An electric actuator sets a mower's cutting height by turning a 20 mm cross shaft through 38°. This part links the two. Seen from the shaft's axis, the actuator's rear pin lies 490 mm behind and 70 mm up. Its two pins work between 530 and 630 mm apart, and its force may reach 1,800 N. The front eye takes a 12 mm pin and is 20 mm wide. The deck loads the shaft with up to 61 N m at rest and three times that in a bump. Sideways, the frame's side plate ends at 0 and the eye's middle lies at 26 mm. A separate boss, 24 mm across, is welded to this part round the pin and fills the space from 8.8 to 15.5 mm. The shaft can be welded. Ten a year.

The lever is set on the shaft to lean forward, 41° above the horizontal at the lowest cut and 79° at the highest. Length is a trade between stroke and force. With 178 mm between centres, the 38° swing takes 92 mm of the actuator's 100 mm. The shortest effective lever is then 106 mm, at the lowest cut, where a bump brings 174 N m and so 1,640 N, just inside the limit.

The lever is laser-cut from 8 mm S355, with ends of 19 and 14 mm radius round holes of 20.2 and 12.2 mm, and is welded to the shaft. It runs close beside the side plate, so the actuator pulls 21 mm off its middle, which twists it and bends it sideways. The root is worst loaded at the highest cut, where 1,665 N of the 1,800 N act across the lever. Bending gives 1,665 × 159 / 1,825 = 145 MPa, the sideways bending about 37 MPa and the twist about 52 MPa. Together that is about 205 MPa, under 60 % of the yield strength. The taper takes away metal where the bending falls off.

The part in CadQuery (millimetres):

```python
"""Lift lever."""

import math
import cadquery as cq

PIN_D, LINK_PIN_D = 20, 12
PLATE = 8
LIFT_LEVER = 178


def polar(r, angle, centre=(0, 0)):
    return centre[0] + r * math.cos(math.radians(angle)), centre[1] + r * math.sin(math.radians(angle))


length = LIFT_LEVER
pin_r, link_r = 19, 14
side = math.degrees(math.acos((pin_r - link_r) / length))

result = (
    cq.Workplane("XY")
    .moveTo(*polar(pin_r, -side))
    .lineTo(*polar(link_r, -side, (length, 0)))
    .threePointArc((length + link_r, 0), polar(link_r, side, (length, 0)))
    .lineTo(*polar(pin_r, side))
    .threePointArc((-pin_r, 0), polar(pin_r, -side))
    .close()
    .extrude(PLATE)
    .faces(">Z")
    .workplane(origin=(0, 0, PLATE))
    .hole(PIN_D + 0.2)
    .faces(">Z")
    .workplane(origin=(length, 0, PLATE))
    .hole(LINK_PIN_D + 0.2)
)
```
